This part closes the outer side of a mower's hollow caster wheel and forms half of its tread. Measure outward from the joint at the wheel's middle.
- The other half has a tread of radius 43 at the joint, 3 mm thick, in PP. It falls away to radius 32 at a flat face 18 mm from the joint, and this half must match it.
- A lip of that half, from radius 39.6 to 41.05, reaches 1.5 mm past the joint.
- Its three screw bosses end at the joint, at radius 26, with pilots for 2.9 mm screws, 9.5 mm long.
- Its hub, 27 mm across, reaches 8 mm past the joint, and the axle's head, 13 mm across, reaches 13.5 mm.
- Half the tread's load is 23 N. Wet grass and sand must stay out of the bearing.
- The yearly need is 40,000.

The axle ends inside the wheel, so the face stays closed in the middle and shields the bearing and the axle's head. Its inside lies 15.5 mm from the joint, 2 mm clear of that head.

I mould it in PP like the other half, so that both wear and shrink alike. The tread is 3 mm thick and the face 2.5 mm, and the outside mirrors the curve on the far side of the joint.

A recess of radius 41.45, 1.7 mm deep, takes the other half's lip. The overlap makes a bent path for sand, and 0.4 mm of radial play lets the two close without force. Over the recess the tread is only 1.4 to 1.55 mm thick; if it gives by that play under load, it rests on the lip.

The screws sit in wells that run from the face almost to the joint, where 2.5 mm of floor takes their heads. A 9.5 mm screw then has 7 mm of thread in the other half. The wells are drafted and open outward, so the mould needs no slides.

CAD program (CadQuery, mm):

```python
"""Caster cap. z = 0 is the joint at the wheel's middle, and outward is -z."""

import math
import cadquery as cq

WALL = 3
THIN_WALL = 2.5
DRAFT = 1
SMALL_CLEAR = 3.2
CASTER_R = 43
CASTER_W, CASTER_FACE_R, CASTER_SCREW_R, CASTER_WELL_D = 36, 32, 26, 8.5


def rise(angle):
    return math.tan(math.radians(angle))


def dome(r, face_r, depth):
    """A round of radius r at z = 0, curving in to a flat face at -depth."""
    # the arc leaves z = 0 leaning inward by 0.03
    lean = math.atan2(r - face_r, depth) - math.atan(0.03)
    sagitta = math.hypot(r - face_r, depth) / 2 * math.tan(lean / 2)
    return (
        cq.Workplane("XZ")
        .lineTo(r, 0)
        .sagittaArc((face_r, -depth), sagitta)
        .lineTo(0, -depth)
        .close()
        .revolve(360, (0, 0), (0, 1))
    )


def caster_half():
    """Half the hollow wheel."""
    depth = CASTER_W / 2
    return dome(CASTER_R, CASTER_FACE_R, depth).cut(
        dome(CASTER_R - WALL, CASTER_FACE_R - 1.8, depth - THIN_WALL)
    )


def screws(z):
    """The screw places, at height z."""
    return cq.Workplane("XY", origin=(0, 0, z)).polarArray(CASTER_SCREW_R, 180, 360, 3)


face = -CASTER_W / 2
boss_h = -(face + 2)
boss_root_d = CASTER_WELL_D + 3.2 + 2 * boss_h * rise(DRAFT)

cap = caster_half()
cap = cap.cut(cq.Workplane("XY").circle(CASTER_R - WALL + 1.45).extrude(-1.7))
cap = cap.union(screws(face + 2).circle(boss_root_d / 2).extrude(boss_h, taper=DRAFT))
cap = cap.cut(screws(face).circle(CASTER_WELL_D / 2).extrude(-THIN_WALL - face, taper=DRAFT))
cap = cap.cut(screws(0).circle(SMALL_CLEAR / 2).extrude(-THIN_WALL))

result = cap
```
